- Closes the rear of a bench plate washer and carries its connectors; 1,000 a year.
- Datum (mm): housing's rear corner at bench level; x across, y forward, z up.
- Housing: seats the panel's outer face at y 4.7, plain M3 holes (62,157.5), (132,66), (258,66). Window to cover: x 12–263 up to z 62, x 12–111 up to z 152; at x 155–252.5 it runs on up through the deck, round the hinge block. Room: x 5–271 up to z 73, x 5–119 up to z 170.
- Floor z 9.5: plain M3 holes x 40/90/165/215, y 16.
- Hinge block, rear face y 6.2, x 155.5–252, from z 61 up past the deck: M3 threads x 163/209, z 66.
- Mains inlet 27.2 x 33.7 at (44,131.5); USB 12 x 11 at (23.5,23.1); round socket 12 at (39,24.6); five phono 8.3 from x 54, pitch 13.2, z 24.6.
- Hoses, z 50: M6 unions x 151/174, 8 mm plugs x 197/220. Grommets: 8 mm (132,39), (132,14); 12 mm (247,18).
- Inlet and grommets snap into 1.5 mm. Earthing needed; buffer, ethanol.

Snap-in parts made for a 1.5 mm panel settle the thickness. Stainless 304 suits the rest: it stands buffer and ethanol, and it can be earthed without scraping off paint. The outline and all openings are laser-cut.

The panel lies inside the housing and overlaps the window's sides by at least 4 mm and its upper edges by at least 10 mm, so no gap shows there. Only at the hinge block, where the window runs up through the deck, does the panel end in the open, at z 72; the block behind it fills the rest to within 0.5 mm at each side. It is L-shaped, tall only at the tower.

Two tabs, 70 mm wide, are bent inward and lie on the floor. Slots 1.5 mm wide beside each tab keep the bend from tearing the sheet.

Where the panel meets plain holes in the floor and housing, it has 4.2 mm holes for pressed-in nuts. At the hinge block it has 3.4 mm clearance holes. The inlet's opening is 27.5 x 34 mm, 0.3 mm larger than its body. A 4 mm hole at (70,100) takes the earth stud.

The part in CadQuery (millimetres):

```python
"""Rear panel."""

import math

import cadquery as cq

M3 = 3.4
CLINCH = {3: 4.2, 4: 5.4}  # holes for self-clinching nuts and standoffs
THIN = 1.5
TOWER_W = 124
DECK_Z = 76
TOP_X = TOWER_W / 2
FOOT_H = 8
FLOOR_Z = FOOT_H + THIN
PANEL_Y, PANEL_TABS = 4.7, [(30, 100), (155, 225)]
TOP_SCREW, LIP_SCREWS, BLOCK_SCREWS = (TOP_X, 157.5), [(132, 66), (258, 66)], [(163, 66), (209, 66)]
INLET, USB_X, DIN_X, PHONO_X = (44, 131.5), 23.5, 39, [54 + 13.2 * i for i in range(5)]
PORT_X, PORT_Z = [151 + 23 * i for i in range(4)], 50
GROMMETS, WASTE = [(132, 39), (132, 14)], (247, 18)
INLETS, SPARE_PORTS = [(x, PORT_Z) for x in PORT_X[:2]], [(x, PORT_Z) for x in PORT_X[2:]]
PANEL_STUD = (70, 100)  # its flush head lies under the rating label
PCB = 1.6
BOARD_Z = 16
SOCKET_Z, USB_Z = BOARD_Z + PCB + 7, BOARD_Z + PCB + 5.5


def flange(a, b, length, r=3):
    """A bend of inside radius t along the panel's lower edge from x = a to b, and the flat tab behind it."""
    y, s = PANEL_Y + 2 * t, math.sqrt(0.5)
    return (
        cq.Workplane("YZ", origin=(a, 0, 0))
        .moveTo(PANEL_Y, bend_z)
        .threePointArc((y - 2 * t * s, bend_z - 2 * t * s), (y, FLOOR_Z))
        .lineTo(y + length, FLOOR_Z)
        .lineTo(y + length, FLOOR_Z + t)
        .lineTo(y, FLOOR_Z + t)
        .threePointArc((y - t * s, bend_z - t * s), (PANEL_Y + t, bend_z))
        .close()
        .extrude(b - a)
        .edges("|Z")
        .fillet(r)
    )


PANEL_FEET = [(x, 16) for a, b in PANEL_TABS for x in (a + 10, b - 10)]

t, bend_z = THIN, FLOOR_Z + 2 * THIN
rear = cq.Workplane("XZ", origin=(0, PANEL_Y, 0))

panel = (
    rear.polyline([(8, 163), (8, 7), (267, 7), (267, DECK_Z - 4), (116, DECK_Z - 4), (116, 163)])
    .close()
    .extrude(-t)
    .edges("|Y")
    .fillet(1)
)
for a, b in PANEL_TABS:
    notch = [(a - t, 7), (a - t, bend_z + 1), (a, bend_z + 1), (a, bend_z), (b, bend_z), (b, bend_z + 1), (b + t, bend_z + 1), (b + t, 7)]
    panel = panel.cut(rear.polyline(notch).close().extrude(-t)).union(flange(a, b, 15))
panel = panel.cut(cq.Workplane("XY", origin=(0, 0, FLOOR_Z)).pushPoints(PANEL_FEET).circle(CLINCH[3] / 2).extrude(t))

# C14 inlet with switch
panel = panel.cut(rear.center(*INLET).rect(27.5, 34).extrude(-t).edges("|Y").fillet(2))
# USB type B
panel = panel.cut(rear.center(USB_X, USB_Z).rect(13, 12).extrude(-t).edges("|Y").fillet(0.5))
for d, places in ((CLINCH[3], [TOP_SCREW, *LIP_SCREWS]), (M3, BLOCK_SCREWS), (12.5, [(DIN_X, SOCKET_Z)]), (9.5, [(x, SOCKET_Z) for x in PHONO_X]),
                  (4, [PANEL_STUD]), (6.3, INLETS), (8, SPARE_PORTS + GROMMETS), (12, [WASTE])):
    panel = panel.cut(rear.pushPoints(places).circle(d / 2).extrude(-t))

result = panel
```
